- Floor of a shaker's electrical module and ceiling of its 65 °C chamber; 400 a year.
- Datum: centre of the underside, front negative. Sides 440 mm apart, with foam squeezed to 2 mm between; cover 72 mm high inside, y ±286.
- Four brackets below: M4 at x ±172, y ±179 and ±201. Module about 12 kg.
- Fan at the centre (holes ±52.5) draws chamber air up; heated air leaves sideways within y ±110.
- M4 fixings: heater (±106, 0); lamps (±150, −70) ±19; duct (±180, ±122); cover pillars (±134, −203 and 184); cut-out (−100, 152) ±15, cap 16 mm; supply (0, 228) ±72; relay (−130, 240) ±23.8; earths (125 and 170, 215).
- Lamps shine down; slots 100 × 30, closed by panes, at (0, −165) and (0, 152).
- Door switch, 29 mm wide, at x 135: back at y −280, screws ±8 at z 10, lower end 5 mm below the datum.

One folded channel can be floor, side walls and mounting plate together. I use 2 mm steel DC01, laser cut, bent and powder coated. It holds clinch nuts and studs, so the fixings need no loose nuts on the chamber side.

The channel is 436 mm wide, which leaves the 2 mm for the foam. The fan's intake is 69 square holes of 9.5 mm, about 6,200 mm² in all, too small for a 12 mm test finger. Each side wall has three outlets of 60 × 42 mm, together over twice the intake, so they do not throttle the fan.

For the door switch, a 29 mm tab is bent up from the floor at the front. The cut-out round it relieves the bends and lets the switch hang through.

Hands meet the edges when the module is slid in, and the piece is too large to tumble. Its outline is therefore brushed to a 0.3 mm edge break in the flat.

CAD program (CadQuery, mm):

```python
"""Module chassis."""

from math import hypot
import cadquery as cq

DEPTH = 576
HEIGHT = 630
HALF = 220  # half of the distance between the sides
FRONT = -DEPTH / 2
CEILING_Z = 556.5
SHEET, THIN = 2, 1.5
EDGE_BREAK = 0.3  # on cut edges that a hand meets
CLINCH = {4: 5.4, 5: 6.4}  # holes for self-clinching nuts
BRACKET_Y = 190
BRACKET_HOLES = [(-48, y) for y in (-11, 11)]
MODULE_H = HEIGHT - CEILING_Z
CHASSIS_HALF = HALF - 2
PILLARS = [(x, y) for x in (-134, 134) for y in (-203, 184)]
DUCT_BOLTS = [(x, y) for x in (-180, 180) for y in (-122, 122)]
FAN_BOLTS = [(x, y) for x in (-52.5, 52.5) for y in (-52.5, 52.5)]
INTAKE = [(12 * i, 12 * j) for i in range(-4, 5) for j in range(-4, 5) if hypot(i, j) < 4.5]
HEATER_FEET = [(-106, 0), (106, 0)]
LAMPS, PANES, PANE = [(-150, -70), (150, -70)], [(0, -165), (0, 152)], (100, 30)
LIMITER_AT = (-100, 152)
CAP_HOLE = 16.5
EARTH_AT = [(170, 215), (125, 215)]  # the incoming earth has a stud of its own
SUPPLY_AT = (0, 228)
RELAY_AT = (-130, 240)
UNIT_STANDOFF = 7.1
SUPPLY_EARS = 72
RELAY_EARS = 23.8
CUTOUT_EARS = 15
LAMP_EARS = 19
REED_EARS = 8
FOLD = (18, -280)
LEAF_OUT = -16
LEAF_T = 6
HINGE_T = 4
DOOR_TOP = CEILING_Z - SHEET - HINGE_T - 1
RAIL_T = 9
RAIL_OUT = LEAF_OUT + LEAF_T
RAIL_IN = RAIL_OUT + RAIL_T
DOOR_GAP = 2
REBATE_Y = FOLD[1] + RAIL_IN + DOOR_GAP
SENSOR_X = 125  # from the door's fold to its magnet, which lies under one end of the reed
REED = (29, 19, 6)
REED_HOLES_H = 15
REED_ASIDE = 8
TAB_H = 15
REED_X, REED_Y, REED_Z = FOLD[0] + SENSOR_X - REED_ASIDE, REBATE_Y - 1, DOOR_TOP + 2


def drill(body, points, d):
    """Holes through the floor of the chassis."""
    return body.cut(cq.Workplane("XY").pushPoints(points).circle(d / 2).extrude(SHEET))


def ears(at, reach):
    return [(at[0] - reach, at[1]), (at[0] + reach, at[1])]


def bracket_screws():
    return [(s * (HALF + x), y + v) for s in (-1, 1) for y in (-BRACKET_Y, BRACKET_Y) for x, v in BRACKET_HOLES]


def unit_studs():
    units = [(LIMITER_AT, CUTOUT_EARS), *[(at, LAMP_EARS) for at in LAMPS]]
    return FAN_BOLTS + HEATER_FEET + [p for at, reach in units for p in ears(at, reach)]


def chassis_studs():
    return unit_studs() + DUCT_BOLTS + PILLARS


def unit_standoffs():
    return ears(SUPPLY_AT, SUPPLY_EARS) + ears(RELAY_AT, RELAY_EARS)


def reed_screws():
    return [(x, z - CEILING_Z) for x, z in ears((REED_X, REED_Z + REED_HOLES_H), REED_EARS)]


def on_outline(edge):
    """Whether an edge runs along the outline of the sheet, not across its thickness or along a bend."""
    c, m = edge.Center(), SHEET / 2
    across = (
        abs(abs(c.x) - (CHASSIS_HALF - m)) < 0.01
        or abs(c.y - (REED_Y + m)) < 0.01
        or abs(c.z - m) < 0.01
    )
    bend = c.z < 2 * SHEET + 1 and (abs(c.y) < 0.01 or abs(c.x - REED_X) < 0.01)
    return not across and not bend


def folded_sheet():
    """The folded chassis with its reed switch tab, before the holes."""
    top, root = MODULE_H - THIN - 0.5, REED_Y + 3 * SHEET
    inside = (
        cq.Workplane("XY", origin=(0, 0, SHEET))
        .box(2 * (CHASSIS_HALF - SHEET), DEPTH, MODULE_H, centered=(True, True, False))
        .edges("|Y and <Z")
        .fillet(SHEET)
    )
    # passes the reed switch, and relieves its tab
    notch = (
        cq.Workplane("XY")
        .center(REED_X, (root + FRONT) / 2)
        .rect(REED[0] + 2 * SHEET, root - FRONT)
        .extrude(SHEET)
    )
    tab = (
        cq.Workplane("YZ", origin=(REED_X, 0, 0))
        .moveTo(root, 0)
        .lineTo(REED_Y + 2 * SHEET, 0)
        .tangentArcPoint((REED_Y, 2 * SHEET), relative=False)
        .lineTo(REED_Y, TAB_H)
        .lineTo(REED_Y + SHEET, TAB_H)
        .lineTo(REED_Y + SHEET, 2 * SHEET)
        .tangentArcPoint((REED_Y + 2 * SHEET, SHEET), relative=False)
        .lineTo(root, SHEET)
        .close()
        .extrude(REED[0] / 2, both=True)
    )
    return (
        cq.Workplane("XY")
        .box(2 * CHASSIS_HALF, DEPTH - 6, top, centered=(True, True, False))
        .edges("|Y and <Z")
        .fillet(2 * SHEET)
        .cut(inside)
        .cut(notch)
        .union(tab)
    )


chassis = folded_sheet().edges().filter(on_outline).chamfer(EDGE_BREAK)

# air outlets
outlets = (
    cq.Workplane("YZ")
    .center(0, 36)
    .rarray(66, 1, 3, 1)
    .rect(60, 42)
    .extrude(HALF, both=True)
    .edges("|X")
    .fillet(4)
)
chassis = chassis.cut(outlets)

chassis = (
    chassis
    .cut(cq.Workplane("XY").pushPoints(INTAKE).rect(9.5, 9.5).extrude(SHEET))
    .cut(cq.Workplane("XY").pushPoints(PANES).slot2D(*PANE).extrude(SHEET))
    .cut(cq.Workplane("XY").pushPoints(LAMPS).slot2D(40, 16, 90).extrude(SHEET))
    .cut(cq.Workplane("XZ", origin=(0, REED_Y, 0)).pushPoints(reed_screws()).circle(3 / 2).extrude(-SHEET))
)
chassis = drill(chassis, chassis_studs() + EARTH_AT, 4)
chassis = drill(chassis, bracket_screws(), CLINCH[4])
chassis = drill(chassis, unit_standoffs(), UNIT_STANDOFF)
chassis = drill(chassis, [LIMITER_AT], CAP_HOLE)

result = chassis
```
